Sheet skirts hang round the foot of a vehicle and need holding and backing at ten places. One part should do for all of them.

Heights are from the floor. The frame offers the underside of a 5 mm steel plate at 225, whose edge lies 1 mm behind the skirt's back. At four places two skirts meet; each has slots for M8 screws 18 mm from the seam, at heights 108 and 172. At two others a single M5 screw holds the skirt's foot at 66. The remaining four only back the sheet. A safety edge runs along the outside at 44, and the heads of its screws, 9.5 mm across, stand behind the skirt at that height. A person may push there with 300 N. The yearly need is 400.

An angle does all three jobs: one leg welds under the plate, the other stands behind the skirt. It is laser-cut from 5 mm S235 and folded once.

The width of 80 mm takes both columns of M8 screws, 36 mm apart, with metal outside them. Holes of 10.5 mm locate M8 weld nuts, which go in only where skirts meet. The M5 hole is tapped straight into the sheet.

The push sets the thickness: 300 N at 176 mm below the bend is 53 N m, and 80 x 5 mm has 333 mm³, so 158 MPa. Across the upper nut holes the figure is much the same.

The leg ends at height 57. That is 8 mm above the safety edge's screw heads, yet low enough to back the skirt close to where it is pushed. The 40 mm foot gives length for welds.

The part in CadQuery (millimetres):

```python
"""Skirt bracket."""

import cadquery as cq

SLOT_Z0 = 230
SEAM_PITCH = 36
SEAM_ZS, SKIRT_FOOT_SCREW_Z = (108, 172), 66
PLATE_T = 5
BEAM_TOP = SLOT_Z0 - PLATE_T
BRACKET_W = 80
BRACKET_T = 5
BRACKET_Z = 57
WELD_NUT_HOLE = 10.5


def pair(half, about=(0, 0)):
    return [(about[0] - half, about[1]), (about[0] + half, about[1])]


BRACKET_SCREWS = [at for z in SEAM_ZS for at in pair(SEAM_PITCH / 2, (0, z))]


def make_skirt_bracket():
    """Its face toward the skirt is y = 0."""
    t = BRACKET_T
    return (
        cq.Workplane("YZ")
        .moveTo(40, BEAM_TOP)
        .lineTo(2 * t, BEAM_TOP)
        .tangentArcPoint((0, BEAM_TOP - 2 * t), relative=False)
        .lineTo(0, BRACKET_Z)
        .lineTo(t, BRACKET_Z)
        .lineTo(t, BEAM_TOP - 2 * t)
        .tangentArcPoint((2 * t, BEAM_TOP - t), relative=False)
        .lineTo(40, BEAM_TOP - t)
        .close()
        .extrude(BRACKET_W / 2, both=True)
        .copyWorkplane(cq.Workplane("XZ"))
        .pushPoints(BRACKET_SCREWS)
        .circle(WELD_NUT_HOLE / 2)
        .cutBlind(-t)
        .copyWorkplane(cq.Workplane("XZ"))
        .pushPoints([(0, SKIRT_FOOT_SCREW_Z)])
        .circle(5 / 2)
        .cutBlind(-t)
    )


result = make_skirt_bracket()
```
